- The neck of a robot's MIG torch. It carries 250 A at 60 % duty, shielding gas and a 4 mm wire liner from the torch body to the tip holder, and turns the wire by 60°.
- Rear end: enters a brass socket of 14.1 mm bore, 13 mm deep, and is silver-brazed there. The socket's floor is the datum; its passage beyond is 8 mm.
- Front end: face centred 243 mm ahead of the datum and 44 mm to one side, its axis at 60°. The tip holder has an M10 × 1.5 stud, 15 mm long, with 2.5 mm of run-out at its collar.
- After brazing, a 1 mm thick sleeve is drawn on. A rigid ring, 22 mm long with 17.8 mm bore, must then pass over the whole bend from the front.
- Load: 50 N sideways at the contact tip, 60 mm beyond the front face.
- Arc heat and spatter.
- 1,500 a year.

One bent tube carries current, gas and liner without a joint. C260 brass bends cold, takes a thread and brazes well. The size is 14 × 3 mm: the 8 mm bore leaves 38 mm² for gas round the liner. The wall gives 104 mm² for current, so 250 A over 263 mm makes about 10 W.

The ring sets the bend. Over the 16 mm sleeved neck, a 50 mm centreline radius needs a bore of 58 − √(42² − 11²) = 17.5 mm, and 17.8 passes. A 40 mm radius would need 17.95 and jam. The outer fibre stretches 7/50 = 14 %.

The tube runs straight for 189 mm, bends 60°, and ends in a 22 mm tail. The tail holds the M10 thread: 3 mm of relief for the stud's run-out, thread to 17.5 and drilling to 20.5, short of the bend.

At the socket's mouth 50 N acts on a 260 mm lever, which gives 54 MPa in bending.

The part in CadQuery (millimetres):

```python
"""Torch neck. z runs forward from the robot's tool flange: the socket's floor, the brief's datum, lies at z = 186. The neck bends toward -X."""

import math
import cadquery as cq


def polar(radius, angle, centre=(0, 0)):
    return (centre[0] + radius * math.cos(math.radians(angle)), centre[1] + radius * math.sin(math.radians(angle)))


NECK, NECK_WALL, NECK_START, NECK_STRAIGHT, NECK_RADIUS, NECK_ANGLE, NECK_TAIL = 14, 3, 186, 189, 50, 60, 22
HOLDER_THREAD, TAP_DRILL = 10, 8.5
NECK_RELIEF, NECK_TAPPED, NECK_DRILLED = 3, 17.5, 20.5  # depths from the neck's end

# The neck's centre line, as (x, z)
bend = (-NECK_RADIUS, NECK_START + NECK_STRAIGHT)
bow_end = polar(NECK_RADIUS, NECK_ANGLE, bend)
tip = polar(NECK_TAIL, NECK_ANGLE + 90, bow_end)
path = (
    cq.Workplane("XZ")
    .moveTo(0, NECK_START)
    .lineTo(0, NECK_START + NECK_STRAIGHT)
    .threePointArc(polar(NECK_RADIUS, NECK_ANGLE / 2, bend), bow_end)
    .lineTo(*tip)
)

neck = (
    cq.Workplane("XY", origin=(0, 0, NECK_START))
    .circle(NECK / 2)
    .circle(NECK / 2 - NECK_WALL)
    .sweep(path)
)

# Threaded socket for the holder, bored back from the neck's end
across, along = polar(1, NECK_ANGLE), polar(1, NECK_ANGLE + 90)
NECK_END = cq.Plane(
    origin=(tip[0], 0, tip[1]),
    xDir=(across[0], 0, across[1]),
    normal=(along[0], 0, along[1]),
)
for diameter, depth in [
    (TAP_DRILL, NECK_DRILLED),
    (HOLDER_THREAD, NECK_TAPPED),
    (HOLDER_THREAD + 0.2, NECK_RELIEF),
]:
    neck = neck.cut(cq.Workplane(NECK_END).circle(diameter / 2).extrude(-depth))

result = neck
```
